Each brake caliper on our lifting arm is held to its mount by two M8 screws. The screws should clamp and do nothing else; your part locates the caliper and takes the shear.

Heights count from the mount's face. In the mount is a 14 mm seat, 3.5 mm deep, with the M8 thread below it. From 0 to 10 mm the caliper has a loose 19 mm hole. From 10 to 65 mm it has a reamed 14 mm bore, which then opens to 19 mm up to the outside. The screw goes in from there, and its clamping force must reach the caliper's body.

The brake drags with 1.6 kN, 49.5 mm to one side of the pair, and the two screws are 52 mm apart. It reverses. The caliper has to come off and go back to the same place. 720 a year.

Half the drag is 0.8 kN, and its offset adds 1.5 kN, so one sleeve carries up to 1.7 kN. It does so across the 10 mm where the caliper's hole is loose. A bare M8 screw would bend there with about 600 MPa. A tube of 13.95 mm with a 9 mm bore has 0.22 cm³ and sees 78 MPa.

The shank is 68 mm long under its collar. The collar, 18 mm wide and 3 thick, rests on the step at 65 mm, so the end reaches 3 mm into the 3.5 mm seat. It stops short of the floor, and the screw's whole force goes through the collar into the caliper.

Sleeves are turned from tempered 42CrMo4 bar, drilled and parted off, so they need no hardening afterwards. The 0.05 mm of play lets them slide out without force. The collar lies 18 mm deep in the caliper, where fingers can't grip it, so a sleeve that doesn't drop out is drawn with a magnet.

The model, in build123d:

```python
"""Guide sleeve. z = 0 is its end in the seat, 3 mm below the mount's face; the collar is on top."""

from collections import namedtuple
from build123d import *

PLAY = 0.05  # of a pilot or a running fit, off the shaft
GUIDE_D = 14
GUIDE_L = 68
COLLAR_D = 18
COLLAR_T = 3
CLEARANCE = {4: 4.5, 5: 5.5, 6: 6.6, 8: 9, 10: 11, 12: 13.5, 16: 17.5}
Turned = namedtuple("Turned", "outside inside grooves threads edge ring_grooves", defaults=((), (), 0.5, ()))


def steps(z, *rows):
    """A stepped profile as (diameter, z), from z upward; each row is a diameter and the height at which it ends."""
    points = []
    for d, top in rows:
        points += [(d, z), (d, top)]
        z = top
    return points


def contour(shape):
    """Half section of a turned piece as (radius, z), with a lead-in chamfer on each square outer corner."""
    ring = [Vector(d / 2, z) for d, z in (*shape.outside, *reversed(shape.inside))]
    points = []
    for before, here, after in zip(ring[-1:] + ring, ring, ring[1:] + ring[:1]):
        back, on = before - here, after - here
        size = min(shape.edge, 0.4 * back.length, 0.4 * on.length)
        if here.X > 0 and size > 0.1 and on.normalized().cross(back.normalized()).Z > 0.99:
            points += [here + back.normalized() * size, here + on.normalized() * size]
        else:
            points.append(here)
    return [(p.X, p.Y) for p in points]


def turn(shape):
    """Revolves a turned piece about z and sinks its grooves."""
    with BuildSketch(Plane.XZ) as section:
        Polygon(*contour(shape), align=None)
        for d, low, high in shape.grooves:
            with Locations((d / 2, low)):
                Rectangle(10, high - low, align=Align.MIN, mode=Mode.SUBTRACT)
        for d, low, high in shape.ring_grooves:
            with Locations((0, low)):
                Rectangle(d / 2, high - low, align=Align.MIN, mode=Mode.SUBTRACT)
    revolve(section.sketch, Axis.Z)


GUIDE_SLEEVE = Turned(steps(0, (GUIDE_D - PLAY, GUIDE_L), (COLLAR_D, GUIDE_L + COLLAR_T)), steps(0, (CLEARANCE[8], GUIDE_L + COLLAR_T)), edge=0.3)

with BuildPart() as sleeve:
    turn(GUIDE_SLEEVE)

result = sleeve.part
```
